A dark, glossy panel closes the right side of a printer's column and ties its cap to its foot. Taking y back from the carriage face and z up from the pivot axis, it lies against the inner face of the cap's lip, which has M3 clearance holes at y 12 and 64, z 181, under a bend that starts at z 193, and against the foot's side, 3 mm further in, which spans y 24 to 68, z 3 to 14 and has M3 threads at y 40 and 58, z 8.5. With the arm down for levelling, a key must reach screws with 5.7 mm heads at y 1 to 36, z 36 to 50. The column is 4 to 72 deep, indoor temperature varies by 20 °C, and the yearly number is 300.

Lip and foot faces are 3 mm apart, so a flat 3 mm sheet fits between them without a bend. Black acrylic has the gloss already, and the laser cuts outline and holes in one pass.

The panel runs from z 3 to 193, just under the cap's bend, and takes the column's full depth at the top. Lower down its front edge sweeps back to y 43. That leaves a waist 29 wide and about 4 mm of room behind the rearmost screw head, so the arm can be levelled with the panel on.

Acrylic grows about 0.00005 per °C more than aluminium. Over the 172 between upper and lower screws, 20 °C makes 0.17 mm. All four holes are 3.8 for M3, so the sheet can move and does not crack at a hole. Large radii, 30 and 45, at the waist avoid sharp inside corners, where acrylic starts to split.

The model, in CadQuery:

```python
"""Cheek."""

import cadquery as cq

LOOSE_M3 = 3.8
SHEET = 2.5
COLUMN_W = 70
COLUMN_FRONT = 4
COLUMN_BACK = 72
WALL_X = COLUMN_W / 2 - SHEET
CAP_SCREW_IN, CAP_SCREW_Z = 8, 181
FOOT_SHELF = 3
FOOT_TOP = 14
CHEEK_T, CHEEK_TOP, CHEEK_SHOULDER, CHEEK_R, CHEEK_WAIST, WAIST_TOP, WAIST_LOW, WAIST_R = 3, 193, 129, 30, 43, 88, 28, 45
CHEEK_TOE, CHEEK_SCREWS = (24, 9), (40, 58)
CHEEK_X = WALL_X - CHEEK_T
SHELF_MID = (FOOT_SHELF + FOOT_TOP) / 2

CAP_HOLES = [(y, CAP_SCREW_Z) for y in (COLUMN_FRONT + CAP_SCREW_IN, COLUMN_BACK - CAP_SCREW_IN)]
# corners are (y, z) or (y, z, radius)
CHEEK_OUTLINE = [(COLUMN_FRONT, CHEEK_TOP), (COLUMN_FRONT, CHEEK_SHOULDER, CHEEK_R), (CHEEK_WAIST, WAIST_TOP, WAIST_R), (CHEEK_WAIST, WAIST_LOW, CHEEK_R), (*CHEEK_TOE, 3), (CHEEK_TOE[0], FOOT_SHELF, 2),
                 (COLUMN_BACK, FOOT_SHELF, 2), (COLUMN_BACK, CHEEK_TOP)]
CHEEK_FOOT_HOLES = [(y, SHELF_MID) for y in CHEEK_SCREWS]

cheek = cq.Workplane("YZ", origin=(CHEEK_X, 0, 0)).polyline([p[:2] for p in CHEEK_OUTLINE]).close().extrude(CHEEK_T)
for y, z, radius in [p for p in CHEEK_OUTLINE if len(p) == 3]:
    corner = cq.selectors.NearestToPointSelector((CHEEK_X + CHEEK_T / 2, y, z))
    cheek = cheek.edges("|X").edges(corner).fillet(radius)

screws = (
    cq.Workplane("YZ", origin=(CHEEK_X, 0, 0))
    .pushPoints(CHEEK_FOOT_HOLES + CAP_HOLES)
    .circle(LOOSE_M3 / 2)
    .extrude(CHEEK_T)
)

result = cheek.cut(screws)
```
